Lowest layer of a brazed water-cooled plate, and the RF shield across a case. Inside the case: x ±96.2, y 2.3 to 429.7 (mm, from centreline and front). A flange fills the front left corner to x −93.9, y 23. A 2 mm conductive gasket seals the rim.

Above: a layer with 17 wide water passages at 6 bar; 5 mm pins at (0, 45), (70, 385).
Below, from y 376: a water block on unmachined surface; 8.5 mm passages at (−16, 387), (−42, 387); pins at (−29, 405), (−29, 421).
M3 threads from below: x ±76 at y 66, 142, 216, 246, 262, 364; ±38 at 90, 160, 216; (−38, 338), (±28, 55), (0, 88.5).
Two 190 W transistors, flanges 34 x 9.8 at (±19, 104), M3 threads 27.9 apart.
M4 threads: (±63; 17.3, 27.3), (−77 and 30; 404.7, 414.7), (72, 47).
Cable grommets for 20 mm holes: (−43, 18.5), (8, 18.5), (−80, 387).
600 yearly.

The plate must spread heat, hold threads and shield at once. 6061 does all three: it brazes, and it ages to strength afterwards.

I start from 6.35 mm plate. After brazing, the seat from y 35 to 373 is skimmed to 6 mm, since the furnace leaves it uneven and the transistors need a flat face. The skim stops 3 mm short of the water block. At 6 bar across 17 mm, 6 mm sees 2.4 MPa. Under a transistor it costs 190 × 0.006 / (167 × 0.000333) = 20 K.

The outline is 189.6 x 424.6 mm. That leaves 1.4 mm to the walls, so the 2 mm gasket is squeezed by 0.6 mm. A notch carries the same gap round the corner flange.

The M3 and M4 holes are drilled and tapped after brazing, so the threads never see the furnace. The pin holes are 5.1 mm, for a loose fit on 5 mm pins.

CAD program (CadQuery, mm):

```python
"""RF plate. The lowest layer reaches the walls and shuts the RF bay off from mains and control. Its skimmed face is z = 0."""

import cadquery as cq


def grid(at, dx, dy):
    return sorted({(at[0] + i * dx / 2, at[1] + j * dy / 2) for i in (-1, 1) for j in (-1, 1)})


W = 197
L = 432
WALL = 2.28
REAR = L - WALL
TAB = 23
PORT_X = -29
PORT_PITCH = 26
PORTS = [PORT_X + PORT_PITCH / 2, PORT_X - PORT_PITCH / 2]
PLATE_T = 6
PLATE_STOCK = 6.35
SKIM_Y = (35, 373)  # the ends of the underside stay as rolled
RIM_GAP = 1.4
BULKHEAD = (W - 2 * (WALL + RIM_GAP), L - 2 * (WALL + RIM_GAP))
WIRE_WAYS, WIRE_WAY_HOLE = [(-43, 18.5), (8, 18.5), (-80, 387)], 20  # DC, drive, coupler
PIN_HOLE = 5.1
STACK_PINS, BLOCK_PINS = [(0, 45), (70, 385)], [(PORT_X, y) for y in (405, 421)]
THERMOSTAT = (72, 47)
CHANNEL_PITCH = 38
BLOCK_Y = L + 1
BORE = 9
RISER_IN = 46
RISER_Y = BLOCK_Y - RISER_IN
LUG_HOLES = (15, 25)
FRONT_LUGS, REAR_LUGS = (-63, 63), (-77, 30)
AMP_SCREWS = [(s * x, y) for s in (-1, 1) for x, y in ((76, 66), (76, 142), (76, 216), (38, 90), (38, 160), (38, 216))]
FET_Y = 104
FET_HOLES = 27.9
FETS = [(s * CHANNEL_PITCH / 2, FET_Y) for s in (-1, 1)]
FET_SCREWS = [(x + s * FET_HOLES / 2, y) for x, y in FETS for s in (-1, 1)]
DRIVER_SCREWS = [(-28, 55), (28, 55), (0, 88.5)]
BAFFLE_Y = 236
BAFFLE_SCREW = (76, 10)
FILTER_SCREWS = grid((0, 313), 152, 102) + [(38, 338)]
LUG_BOLTS = [(x, WALL + y) for x in FRONT_LUGS for y in LUG_HOLES] + [(x, REAR - y) for x in REAR_LUGS for y in LUG_HOLES]
BAFFLE_SCREWS = grid((0, BAFFLE_Y + BAFFLE_SCREW[1]), 2 * BAFFLE_SCREW[0], 0)
RF_TAPS = [(-x, y) for x, y in AMP_SCREWS + DRIVER_SCREWS + FET_SCREWS + BAFFLE_SCREWS + FILTER_SCREWS]


def bulkhead_outline():
    """The notch passes the front wall's tab."""
    return (
        cq.Sketch()
        .push([(0, L / 2)])
        .rect(*BULKHEAD)
        .reset()
        .vertices()
        .fillet(2)
        .reset()
        .push([(-W / 2, 0)])
        .rect(2 * (2 * WALL + RIM_GAP), 2 * (TAB + RIM_GAP), mode="s")
        .reset()
    )


skim = (
    cq.Workplane("XY")
    .box(W, SKIM_Y[1] - SKIM_Y[0], 1, centered=(True, True, False))
    .translate((0, sum(SKIM_Y) / 2, -1))
)

plate = (
    cq.Workplane("XY", origin=(0, 0, PLATE_T))
    .placeSketch(bulkhead_outline())
    .extrude(-PLATE_STOCK)
    .cut(skim)
)
for places, d in ((RF_TAPS, 3), (LUG_BOLTS + [THERMOSTAT], 4), (STACK_PINS + BLOCK_PINS, PIN_HOLE),
                  ([(x, RISER_Y) for x in PORTS], BORE), (WIRE_WAYS, WIRE_WAY_HOLE)):
    plate = plate.pushPoints(places).hole(d)

result = plate
```
